- Carries the rotor of a brushless motor at 3,300 rpm, with 0.21 N m at peak, both ways.
- All stations from the front bearing's front face, plus toward the rear.
- Pinion: shank 3.022 mm across, 5.5 mm long, entering at the front end, which lies at -6.4.
- Bearings: 5 mm bore, 5 mm wide, at 0 to 5 and 33 to 38, loaded by a 15 N spring.
- Rotor core: 7 mm bore with a flat 3.12 mm from the axis, 9.5 to 30.5. Its end covers have 9 mm holes.
- Sensor magnet: 4 mm bore with a flat 1.62 mm from the axis, 39.8 to 42.3. Its poles must line up with the core's without setting.
- Up to about 100 °C. One a motor, 20,000 motors a year.

The magnet's timing decides the layout: two flats, milled in one set-up and in line, key the core and the sensor magnet. Nobody has to turn either into place.

The shaft is turned from heat-treated 42CrMo4. An 8 mm collar between 5 and 9.5 mm parts the front bearing from the core and stops both. It clears the covers' 9 mm holes. From there the diameters step down rearward: 7.02 mm presses into the core, 5.008 mm into the rear bearing, and 3.97 mm takes the magnet, which lies against the last shoulder. So the core, rear bearing and magnet all go on from the rear. The three tight seats are ground in one holding, which keeps them true to each other.

The front end has a 3.0 mm reamed hole, 6 mm deep, for the pinion's shank. It leaves a wall of only 1 mm, but the shank ends 0.9 mm before the front bearing, so the press fit hardly swells that seat.

The model, in FreeCAD:

```python
"""Rotor shaft. Its z runs rearward from the gearbox's mounting face: the front bearing's front face, the brief's zero, lies at z = 79."""

import FreeCAD as App
import Part
from FreeCAD import Vector

EDGE = 0.2  # broken edges
LEAD_IN = 0.3  # chamfers that guide one piece into another
SLIP = 0.03  # play of a spigot, taken off the spigot
REAM_STOCK = 0.2  # a reamed hole is drilled so much smaller
FLANGE_L = 30.5
SPIGOT_H = 1.5
RING_L = 13.5
END_PLAY = 0.1
PINION_SHANK_D = 3
PINION_SHANK_L = 5.5
RING_AT = FLANGE_L + SPIGOT_H
STAGES = 3
MOTOR_FLANGE_AT = RING_AT + STAGES * RING_L
MOTOR_AT = 79
MOTOR_BEARING_W = 5
REAR_BEARING_AT = 112
STACK_AT = 88.5
CORE_BORE = 7
ROTOR_JOURNAL_D = 5.008
ROTOR_COLLAR_D = 8
SENSOR_MAGNET_BORE = 4
SENSOR_MAGNET_T = 2.5
SENSOR_MAGNET_AT = 118.8
FLAT_DEPTH = 0.4
ROTOR_TIP_AT = MOTOR_FLANGE_AT + END_PLAY


def contour(way, *rows):
    """Points (diameter, z) along turned steps (d, from, to, first chamfer, last chamfer); way is -1 outside and 1 in a bore."""
    points = []
    for d, z0, z1, first, last in ((*row, 0, 0)[:5] for row in rows):
        points += [(d + 2 * way * first, z0), (d, z0 + first)] if first else [(d, z0)]
        points += [(d, z1 - last), (d + 2 * way * last, z1)] if last else [(d, z1)]
    return points


def outside(*rows):
    return contour(-1, *rows)


def bore(*rows):
    return contour(1, *rows)


def section(skin):
    """Half of a turned piece, between its outer contour and its axis."""
    points = [Vector(d / 2, 0, z) for d, z in skin + [(0, skin[-1][1]), (0, skin[0][1])]]
    return Part.Face(Part.makePolygon(points + points[:1]))


ROTOR_END_AT, CORE_SEAT_D = SENSOR_MAGNET_AT + SENSOR_MAGNET_T, CORE_BORE + 0.02
ROTOR_SHAFT_SKIN = outside(
    (ROTOR_JOURNAL_D, ROTOR_TIP_AT, MOTOR_AT + MOTOR_BEARING_W, LEAD_IN),
    (ROTOR_COLLAR_D, MOTOR_AT + MOTOR_BEARING_W, STACK_AT, EDGE),
    (CORE_SEAT_D, STACK_AT, REAR_BEARING_AT, 0, EDGE),
    (ROTOR_JOURNAL_D, REAR_BEARING_AT, SENSOR_MAGNET_AT, 0, EDGE),
    (SENSOR_MAGNET_BORE - SLIP, SENSOR_MAGNET_AT, ROTOR_END_AT, 0, LEAD_IN))
ROTOR_FLATS = [(CORE_BORE / 2 - FLAT_DEPTH, STACK_AT, REAR_BEARING_AT), (SENSOR_MAGNET_BORE / 2 - FLAT_DEPTH, SENSOR_MAGNET_AT, ROTOR_END_AT)]
PINION_SEAT_END = ROTOR_TIP_AT + PINION_SHANK_L + 0.5
PINION_SEAT = bore((PINION_SHANK_D, ROTOR_TIP_AT, PINION_SEAT_END, EDGE), (PINION_SHANK_D - REAM_STOCK, PINION_SEAT_END, PINION_SEAT_END + 0.6))

shaft = section(ROTOR_SHAFT_SKIN).revolve(Vector(0, 0, 0), Vector(0, 0, 1), 360)
shaft = shaft.cut(section(PINION_SEAT).revolve(Vector(0, 0, 0), Vector(0, 0, 1), 360))
for height, first, last in ROTOR_FLATS:
    shaft = shaft.cut(Part.makeBox(ROTOR_COLLAR_D, ROTOR_COLLAR_D, last - first, Vector(height, -ROTOR_COLLAR_D / 2, first)))

result = shaft
Part.show(result)
```
